- Keeps dust off an encoder's glass disc, carries the main board and aims the light source.
- Datum: the metal base's ledge, z upward, on the spindle's axis.
- Base: a round deck, 50 across, stands 1.5 above the ledge. Three M2.5 threads at radius 28.5, at 90°, 210° and 330°.
- Main board: 66 across, underside at z 13.5, held by the same three screws.
- Light source: soldered to the board at x 0, y −19. Can 4.7 across, rim 5.4 × 0.4 at the board, lens to 6 below it.
- Disc: 46 across, z 5.5 to 6.6, turning. The spindle's end reaches z 9.5.
- Reader board: 22 wide, z 1.5 to 3.1, runs outward toward −y.
- About 100 °C.
- 10,000 are needed a year.

Ring, board posts and lamp seat are one moulding, so the lamp's place depends on few joints. PBT-GF30 is stiff and stands the heat.

The ring is 13.5 high with a wall of about 2. Its 50.5 mouth drops over the deck with 0.25 radial play, and the disc turns about 2 mm inside it.

Three posts on the ring's outside, about 6 across, take the screws straight through to the base. Board and ring are therefore clamped together and the plastic is only compressed.

At y −19 a seat 3.5 thick hangs under the top face. Its hole of 4.76 guides the 4.7 can, and a recess 0.5 deep clears the rim. The seat's underside is at z 10, still 3.4 above the disc.

A notch 22.8 wide and 3.3 high lets the reader board out with 0.2 above it. Ring, posts and screw holes are tapered for the mould.

The model, in build123d:

```python
"""Emitter holder. Dust ring round the disc, with the emitter's seat above the detector and three posts for the main board."""

from math import radians, tan
from build123d import *

INNER_DRAFT = 1.5
DECK_D = 50
DECK_Z = 18
LEDGE_Z = 16.5
TRACK_R = 19
HOLDER_H, HOLDER_WALL, HOLDER_R, HOLDER_ANGLE, POST_D, HOLDER_HOLE = 13.5, 2, 28.5, 90, 7, 2.9
SEAT_W, SEAT_T = 9, 3.5
LED_D = 4.7
LED_RIM_D = 5.4
BOARD_T = 1.6
DETECTOR_W = 22


def slope(length, angle):
    return length * tan(radians(angle))


def section(*points):
    """A half section through the axis, from (radius, z) corners; a third number rounds its corner."""
    with BuildSketch(Plane.XZ) as sketch:
        Polygon(*[point[:2] for point in points], align=None)
        for r, z, *rounding in points:
            if rounding:
                fillet(sketch.vertices().sort_by_distance((r, z))[0], *rounding)
    return sketch.sketch


def drafted_pin(d, length, draft=INNER_DRAFT, tip=0):
    """A boss or core pin that narrows from d at z = 0 along +z, with a radius at its tip."""
    with BuildPart() as pin:
        Cone(d / 2, d / 2 - slope(length, draft), length, align=(Align.CENTER, Align.CENTER, Align.MIN))
        if tip:
            fillet(pin.edges().sort_by(Axis.Z)[-1], tip)
    return pin.part


DOWN = (180, 0, 0)  # turns +z to -z

inside, outside = DECK_D / 2 + 0.25, DECK_D / 2 + HOLDER_WALL + 0.4
with BuildPart() as part:
    revolve(section((inside, 0), (outside - 0.2, 0), (outside, HOLDER_H), (inside - 0.2, HOLDER_H)))
    with Locations(Location((0, 0, HOLDER_H), DOWN)), PolarLocations(HOLDER_R, 3, -HOLDER_ANGLE):
        add(drafted_pin(POST_D - 0.6, HOLDER_H, 1))
    with BuildSketch(Plane.XY.offset(HOLDER_H - SEAT_T)):
        with Locations((0, -TRACK_R)):
            Circle(SEAT_W / 2)
            Rectangle(SEAT_W, inside + 1 - TRACK_R, align=(Align.CENTER, Align.MAX))
    extrude(amount=SEAT_T)
    with Locations((0, -TRACK_R, HOLDER_H)):
        CounterBoreHole(LED_D / 2 + 0.03, LED_RIM_D / 2 + 0.2, 0.5, SEAT_T + 1)
    with PolarLocations(HOLDER_R, 3, HOLDER_ANGLE):
        add(drafted_pin(HOLDER_HOLE + 0.25, HOLDER_H, 0.55), mode=Mode.SUBTRACT)
    # notch over the detector board
    with BuildSketch():
        with Locations((0, -inside)):
            Rectangle(DETECTOR_W + 0.8, 12)
    extrude(amount=DECK_Z - LEDGE_Z + BOARD_T + 0.2, taper=1, mode=Mode.SUBTRACT)

result = part.part
```
